Please design the axle that joins a toy robot's wheel to its gearbox. Distances run inward from the gearbox's outer face.

Plain bearings of 3.2 mm bore lie at 0 to 2.65 mm and at 9.15 to 15.3 mm. Between them, from 2.8 to 9 mm, a plastic gear with a 2.96 ± 0.055 mm bore is pressed on. The wheel's plastic hub covers the part from −13.8 to −7.3 mm, and its socket will be made to suit.

The axle is put in from inside, through the outer bearing. The wheel must carry 54 mN m and still pull off by hand for service. When it is pressed on again, the gearbox must not take the force. A hand may push the wheel inward with 50 N. The speed is 100 rpm. We need 8,000 a year.

The wheel needs a shape that carries torque without a tight press, and it must pass a 3.2 mm bearing. A hexagon 2.5 mm across flats does both: its corners measure 2.9 mm. It is 6.5 mm long, the full depth of the hub.

The rest is a plain 3 mm pin, which leaves 0.2 mm of running play. At 8,000 a year, cold heading from low-carbon steel forms the hexagon in the die without cutting. The gear's seat then gets a fine rolled knurl, which lies between the bearings and runs in neither. A plain pin would be 0.015 mm loose in the widest gear bore, 3.015 mm. The knurl therefore measures 3.1 mm over its crests, from 2.8 to 9 mm, and grips even that bore by 0.085 mm. Its 30 straight grooves are 0.125 mm deep.

The length is 30 mm. The inner end therefore stands 0.9 mm out of the inner bearing, where an anvil can back it while the wheel is pressed on. Both ends are pointed, to find their way into bearing and hub: the round one over 0.4 mm, the hexagon over 0.34 mm at its corners.

The model, in CadQuery:

```python
"""Axle. A hexagon for the wheel hub at z = 0, which passes freely through the bearing; knurled under the gear.

z = 0 is the outer end, 13.8 mm outside the gearbox's outer face, and z runs inward.

The other end stands out of the inner bearing, so that an anvil and not the gearbox takes the force that presses the wheel on."""

import math

import cadquery as cq

AXLE_D, AXLE_L, AXLE_IN_HUB, AXLE_POINT = 3, 30, 6.5, 0.4
AXLE_HEX = 2.5
KNURL_D, KNURL_FROM, KNURL_L = 3.1, 16.6, 6.2  # over its crests; as long as the gear's bore
KNURL_GROOVES, KNURL_DEPTH = 30, 0.125

around_hex = (
    cq.Workplane("XY")
    .circle(AXLE_D)
    .polygon(6, AXLE_HEX / math.cos(math.pi / 6))
    .extrude(AXLE_IN_HUB)
)
knurl = cq.Workplane("XY", origin=(0, 0, KNURL_FROM)).circle(KNURL_D / 2).extrude(KNURL_L)
grooves = (
    cq.Workplane("XY", origin=(0, 0, KNURL_FROM))
    .polarArray(KNURL_D / 2, 0, 360, KNURL_GROOVES)
    .polygon(4, 2 * KNURL_DEPTH)
    .extrude(KNURL_L)
)

axle = (
    cq.Workplane("XY")
    .circle(AXLE_D / 2)
    .extrude(AXLE_L)
    .edges("%CIRCLE")
    .chamfer(AXLE_POINT)
    .cut(around_hex)
    .union(knurl)
    .cut(grooves)
)

result = axle
```
